- Strengthens the eye of a thin steel band where it hooks to a small pulley in a vacuum robot.
- Datum: the eye's centre, on the pulley's Ø64.95 track.
- Band: 301 stainless, 0.1 mm thick and 10 mm wide, lying on the track. Its hole is Ø4.1, and it ends 5 mm behind the hole.
- Pin: Ø4, with 0.6 mm between the track and its clip for band and doubler together.
- At one end of travel the band leaves the pulley 14° ahead of the pin, and the doubler mustn't be lifted with it.
- Stays on the band for life; no adhesive, as it works in vacuum.
- Pull: 100 N steady, 692 N in a knock.
- Two per arm, for 200 arms a year.

Across its hole the bare band has 5.9 × 0.1 mm left. A pull of 692 N would put 1,170 MPa there even before the hole concentrates it. With 0.4 mm added, the section is 2.95 mm² and the mean stress 235 MPa.

Thicker isn't possible: band and tab together take 0.5 of the 0.6 mm under the clip, and the last 0.1 lets the eye swivel.

The tab is as wide as the band and ends flush with it, 5 mm behind the eye. Ahead it reaches 6.5 mm, room for welds, which is 11.5° of the track. So it still lies on the pulley when only 14° of wrap is left.

Hard 301 sheet matches the band for welding. The tab is cut by laser with a 4.1 mm hole, then rolled to fit over the band on its track, so that the welds don't have to hold it bent.

The model, in build123d:

```python
"""Elbow tab, curved round the pulley's axis, which is z. The eye's centre, the brief's datum, is on +x at the track's radius; the nose points toward +y."""

import math
from build123d import *

RATIO = 2
BAND_T, BAND_W, BAND_TAIL, BAND_HOLE = 0.1, 10, 5, 4.1
TAB_T = 0.4
SMALL_TAB_NOSE = 6.5
BIG_TRACK_R = 65
SMALL_TRACK_R = (BIG_TRACK_R + BAND_T / 2) / RATIO - BAND_T / 2  # the ratio holds at the band's middle
PIN_D = 4


def polar(r, angle, x=0):
    return x + r * math.cos(math.radians(angle)), r * math.sin(math.radians(angle))


def radial(r, angle, z):
    """A plane on a pulley's track: its z points outward."""
    return Plane((*polar(r, angle), z), x_dir=(*polar(1, angle + 90), 0), z_dir=(*polar(1, angle), 0))


track_r = SMALL_TRACK_R
nose = SMALL_TAB_NOSE

with BuildPart() as tab:
    with BuildSketch(Plane.XZ.rotated((0, 0, -math.degrees(BAND_TAIL / track_r)))):
        with Locations((track_r + BAND_T, 0)):
            Rectangle(TAB_T, BAND_W, align=(Align.MIN, Align.CENTER))
    revolve(axis=Axis.Z, revolution_arc=math.degrees((BAND_TAIL + nose) / track_r))
    with Locations(radial(track_r, 0, 0)):
        Hole(BAND_HOLE / 2, PIN_D)

result = tab.part
```
